Three of these lead rice water from a drip tray down through a space full of motors and wiring, and let it fall clear below a countertop machine. Taking the underside of the 3 mm tray plate as datum, each starts in a 9 mm reamed hole in that plate. It passes an 11 mm hole in a second plate between 56 and 59 mm down, which is lowered over it during assembly. The underside of the machine's floor is 66 mm down, and the counter lies at 107 mm. Liquid must neither stand on the tray nor creep out at the joint; the pipe carries no other load. At 200 machines a year, 600 are needed.

Nothing here asks for metal. Acetal stands rice water, turns cleanly from rod and can be pressed into a reamed hole, so each pipe is one turned piece with no separate fitting.

The spigot is 9.04 mm across, an interference of 0.04 mm, and a shoulder on the 10 mm body stops it at the plate's underside. It ends 0.2 mm below the tray's surface, so it makes no dam and the last film can run off. Sealant goes in with it.

The bore is 6 mm, wide enough for starchy drips, and leaves a wall of 2 mm in the body and 1.52 mm in the spigot. In the second plate the body has 0.5 mm of room all round, so that plate drops over all three pipes without forcing them. The pipe reaches 77 mm down: 11 mm below the floor, where drops fall free, and 30 mm above the counter.

The part in CadQuery (millimetres):

```python
"""Drain pipe. Z points up from the counter at z = 0; the tray plate's underside, the brief's datum, lies at z = 107."""

import cadquery as cq

tub_z = 44
skin = 2
plate_t = 3
drive_space = 56
bottom_z = tub_z + 2 * skin
floor_z = bottom_z + plate_t
under_z = floor_z + drive_space
middle_z = under_z + plate_t
pipe_d = 10
pipe_spigot = 9
pipe_bore = 6
pipe_end = 30

# Outer edges are chamfered.
pipe = (
    cq.Workplane("XY", origin=(0, 0, pipe_end))
    .circle(pipe_d / 2)
    .extrude(under_z - pipe_end)
    .faces("<Z or >Z")
    .edges()
    .chamfer(0.2)
    .faces(">Z")
    .workplane()
    .circle((pipe_spigot + 0.04) / 2)
    .extrude(middle_z - 0.2 - under_z)
    .faces(">Z")
    .edges()
    .chamfer(0.2)
)

# a through bore with lead-ins
pipe = (
    pipe.faces(">Z")
    .workplane()
    .hole(pipe_bore)
    .faces("<Z or >Z")
    .edges(cq.selectors.RadiusNthSelector(0))
    .chamfer(0.3)
)

result = pipe
```
